For an X-legged folding deck table we need 300 front legs of the inner pair a year; dimensions start at the crossing pivot, x toward the foot, y toward the leg's upper side. At x = -435 the leg hinges on a 9 mm sleeve made for 24 mm of wood, driven in from outside, with a 9.2 mm knurled neck and a flush 12.5 x 2 mm head. At the crossing another 9 mm sleeve enters from outside, must turn freely and ends 18.5 mm in, followed by a 14 mm washer and screw head 5.4 mm high, all below the inside face, which passes a rail. That face takes an 8 mm dowel at (257, 23), 15 mm deep, and a 22 x 10 x 16 mm tenon at (307, 31), turned 9° from x toward y. The arm stands at 49.4°, 40.4° or 29.4° to the floor, 323.7 mm below the pivot at the steepest; the foot bears up to 300 N, the table's own weight included, about 394 mm out, in salt air.

At the crossing the leg has both its greatest bending, 300 N x 0.394 m = 118 N m, and its largest hole. I make it in teak, 24 mm thick and 46 mm deep there. With the 9.5 mm running hole and the screw's recess taken out, the stress is about 14 MPa.

The recess is 14.5 mm wide and 6 mm deep from the inside. Its floor lies 18 mm from the outer face, so the sleeve stands 0.5 mm through and the screw can't clamp the wood. The head has a 9.1 mm hole instead, tight on the knurl, with a 13 mm recess outside.

The router cuts the profile: a straight 45 mm arm, then a sweep of 2200 mm radius that keeps the grain running to the toe. A flat sole serves the steep setting; a 15° facet and a 50 mm heel radius let it roll at the others.

CAD program (CadQuery, mm):

```python
"""Front inner leg."""

from math import cos, radians, sin, tan
import cadquery as cq

HEIGHT = 700
TOP_T, BOARD = 20, 24  # planed thickness of the top, and of rails and legs
PLAY = 0.3  # in a joint that epoxy fills
MORTISE_DEPTH = 17
RELIEF_R, RELIEF_IN = 2.1, 1.45  # the cutter runs out in each corner of a mortise
ARM = 435  # pivot to hinge
LEAN = 49.4  # of the upper arms at dining height
LEG_W, LEG_EDGE_R = 45, 3
SWEEP_R, SWEEP_ANGLE = 2200, 17
UPPER_SWEEP_X, LOWER_SWEEP_X = -85, -30  # where each edge starts to curve
HEEL_X, HEEL_ANGLE = 350, 15  # the sole turns up toward the heel this far from the pivot
TOE_R, HEEL_R = 7, 50
STRETCHER_W = 32
STRETCHER_AT, STRETCHER_TILT = (307, 31), 9
STRETCHER_TENON = (22, 10)
DOWEL_AT = 35
DOWEL_HOLE, DOWEL_DEPTH = 8.1, 16
HINGE_DROP = 26
SLEEVE_HOLE, RUNNING_HOLE = 9.1, 9.5
RECESS_D, PAN_RECESS_D = 13, 14.5
SLEEVE_HEAD_H = 2
PAN_RECESS = 6
UNDERSIDE = HEIGHT - TOP_T
HINGE_Z = UNDERSIDE - HINGE_DROP
PIVOT_Z = HINGE_Z - ARM * sin(radians(LEAN))
KNEE_DOWEL = (
    STRETCHER_AT[0] - (STRETCHER_W / 2 + DOWEL_AT) * cos(radians(STRETCHER_TILT)),
    STRETCHER_AT[1] - (STRETCHER_W / 2 + DOWEL_AT) * sin(radians(STRETCHER_TILT)),
)


def mortise(tenon):
    """Fits a square tenon on all four sides."""
    width, thickness = (size + PLAY for size in tenon)
    return (
        cq.Workplane("XY", origin=(*STRETCHER_AT, BOARD / 2 - MORTISE_DEPTH))
        .transformed(rotate=(0, 0, STRETCHER_TILT))
        .rect(width, thickness)
        .extrude(MORTISE_DEPTH)
        .rarray(width - 2 * RELIEF_IN, thickness - 2 * RELIEF_IN, 2, 2)
        .circle(RELIEF_R)
        .extrude(MORTISE_DEPTH)
    )


def sweep_point(x, y, angle):
    """A point on the edge that starts to curve at x, y."""
    a = radians(angle)
    return x + SWEEP_R * sin(a), y + SWEEP_R * (1 - cos(a))


def leg_blank():
    """A straight upper arm, and a foot that sweeps out and rolls on its heel at the lower heights."""
    r = LEG_W / 2
    blank = (
        cq.Workplane("XY", origin=(0, 0, -BOARD / 2))
        .moveTo(-ARM, -r)
        .lineTo(LOWER_SWEEP_X, -r)
        .threePointArc(
            sweep_point(LOWER_SWEEP_X, -r, SWEEP_ANGLE / 2),
            sweep_point(LOWER_SWEEP_X, -r, SWEEP_ANGLE),
        )
        .lineTo(*sweep_point(UPPER_SWEEP_X, r, SWEEP_ANGLE))
        .threePointArc(
            sweep_point(UPPER_SWEEP_X, r, SWEEP_ANGLE / 2),
            (UPPER_SWEEP_X, r),
        )
        .lineTo(-ARM, r)
        .threePointArc((-ARM - r, 0), (-ARM, -r))
        .close()
        .extrude(BOARD)
    )
    ground = (
        cq.Workplane("XY", origin=(0, 0, -BOARD))
        .transformed(rotate=(0, 0, LEAN))
        .center(HEEL_X, -PIVOT_Z)
        .polyline(
            [
                (0, 0),
                (-100, 100 * tan(radians(HEEL_ANGLE))),
                (-100, -150),
                (150, -150),
                (150, 0),
            ]
        )
        .close()
        .extrude(2 * BOARD)
    )
    return (
        blank.cut(ground)
        .edges("|Z")
        .edges(">>X[-2] or >>X[-3]")
        .fillet(HEEL_R)
        .edges("|Z")
        .edges(">X")
        .fillet(TOE_R)
    )


outside = cq.Workplane(cq.Plane((0, 0, -BOARD / 2), (1, 0, 0), (0, 0, -1)))
inside = cq.Workplane("XY", origin=(0, 0, BOARD / 2))

result = (
    leg_blank()
    .faces("|Z")
    .edges()
    .fillet(LEG_EDGE_R)
    .copyWorkplane(outside)
    .pushPoints([(-ARM, 0)])
    .cboreHole(SLEEVE_HOLE, RECESS_D, SLEEVE_HEAD_H)
    .copyWorkplane(inside)
    .pushPoints([(0, 0)])
    .cboreHole(RUNNING_HOLE, PAN_RECESS_D, PAN_RECESS)
    .copyWorkplane(inside)
    .pushPoints([KNEE_DOWEL])
    .hole(DOWEL_HOLE, DOWEL_DEPTH)
    .cut(mortise(STRETCHER_TENON))
)
```
